- Upper plate of a moving stage in a pipetting head. Two stages use it, one turned half round. Datum: centre of the underside.
- Four driven nuts turn in bearings, 16 mm wide and 5 mm high, at (±47, ±48) on the underside.
- Guide bushes, 8 mm wide and 6 mm long, at (±47, 0).
- M3 screws come from above through spacers at (±47, ±30) and belt rollers at (±17, 62).
- A motor stands on top at (0, 85): 22 mm pilot, M3 threads on a 26 mm square. It shifts ±2 mm to tension its belt.
- 96 sleeves, 4 mm wide, pass the middle over 67 x 103 mm.
- One stage has 14 mm springs passing at (±47, ±15.5), and an encoder scale on the edge x = -59 mm with M3 screws at y = 27 and 36 mm. The other has an M8x1 sensor at (-32, 77).
- At a stall each nut pushes up with 231 N, while stops hold the plate at the bushes.
- 300 a year.

Both stages need the same bearings, guides and motor mount, so one plate carries the holes for both. It is milled from 6061-T6, with the bearing and bush seats reamed, then anodised.

Thickness follows the bearings. The 16.01 mm seats are 5 mm deep, and a 1 mm ledge with a 14 mm opening holds the outer ring down. In 6 mm the bushes also fit flush.

A window of 72 x 112 mm lets the sleeves through with 2.5 mm to spare at the sides. This leaves side rails 23 mm wide, which are weakest at the 15 mm spring holes, where 8 mm of metal remain. At a stall: 231 x (48 - 15.5) / (8 x 6²/6) = 156 N/mm². The alloy yields at about 240, even without help from the stage's lower plate.

An 84 mm wide tongue reaches y = 105 mm for the motor. Its pilot opening and four screw holes are slots with 4 mm of run, so the motor itself tensions the belt. The screws from above are countersunk.

The part in build123d (millimetres):

```python
"""Keeper."""

from build123d import *

CLEAR = {3: 3.4, 4: 4.5, 5: 5.5}
SUNK_D = 6.72
SIDES = (-1, 1)
MOTOR_HOLES = 26
PILOT_D = 22
SLOT_W, SLOT_RUN = 3.6, 4
BEARING_W = 5
SHOULDER_D = 14
STAGE_SEAT = 16.01
SENSOR_D = 8
HEAD_W = 118
HEAD_L = 132
PLATE_T = 6
ROD_X = 47
RODS = [(ROD_X, -48), (ROD_X, 48), (-ROD_X, 48), (-ROD_X, -48)]
STAYS = [(s * ROD_X, e * 30) for s in SIDES for e in SIDES]
COLUMNS = [(s * ROD_X, 0) for s in SIDES]
GLIDE_SEAT = 7.98
PINION_Y = 85
ROLLERS = [(s * 17, 62) for s in SIDES]
PRELOADS = [(s * ROD_X, e * 15.5) for s in SIDES for e in SIDES]
PRELOAD_ROOM = 15
LOCK_SENSOR = (-32, 77)
SCALE_Y = -31.5
SCALE_SCREWS = (-4.5, 4.5)
UP = (0, 0, 1)
LEFT = (-1, 0, 0)
FRONT = (0, -1, 0)


def square(pitch, x=0, y=0):
    return [(x + i * pitch / 2, y + j * pitch / 2) for i in SIDES for j in SIDES]


def drill(points, d, depth=None, z=0, face=None):
    """Holes in the part being built, from height z or from a face; a thread is drawn at its major diameter."""
    with Locations(face or Plane.XY.offset(z)), Locations(*points):
        Hole(d / 2, depth)


def countersink(points, z, up=UP):
    """For ISO 10642 M3."""
    with Locations(*[Plane((x, y, z), z_dir=up) for x, y in points]):
        CounterSinkHole(CLEAR[3] / 2, SUNK_D / 2, counter_sink_angle=90)


with BuildPart() as keeper:
    with BuildSketch() as outline:
        Rectangle(HEAD_W, HEAD_L)
        Rectangle(84, PINION_Y + 20, align=(Align.CENTER, Align.MIN))
        Rectangle(72, 112, mode=Mode.SUBTRACT)
        fillet(outline.vertices(), 8)
        with Locations((0, PINION_Y)):
            SlotCenterToCenter(SLOT_RUN, PILOT_D + 0.2, rotation=90, mode=Mode.SUBTRACT)
            with Locations(*square(MOTOR_HOLES)):
                SlotCenterToCenter(SLOT_RUN, SLOT_W, rotation=90, mode=Mode.SUBTRACT)
    extrude(amount=PLATE_T)
    drill(RODS, STAGE_SEAT, BEARING_W)
    drill(RODS, SHOULDER_D)
    drill(COLUMNS, GLIDE_SEAT)
    drill(PRELOADS, PRELOAD_ROOM)
    drill([LOCK_SENSOR], SENSOR_D)
    countersink(STAYS + ROLLERS, PLATE_T)
    drill([(SCALE_Y + y, PLATE_T / 2) for y in SCALE_SCREWS], 3, 8, face=Plane((-HEAD_W / 2, 0, 0), FRONT, LEFT))

result = keeper.part
```
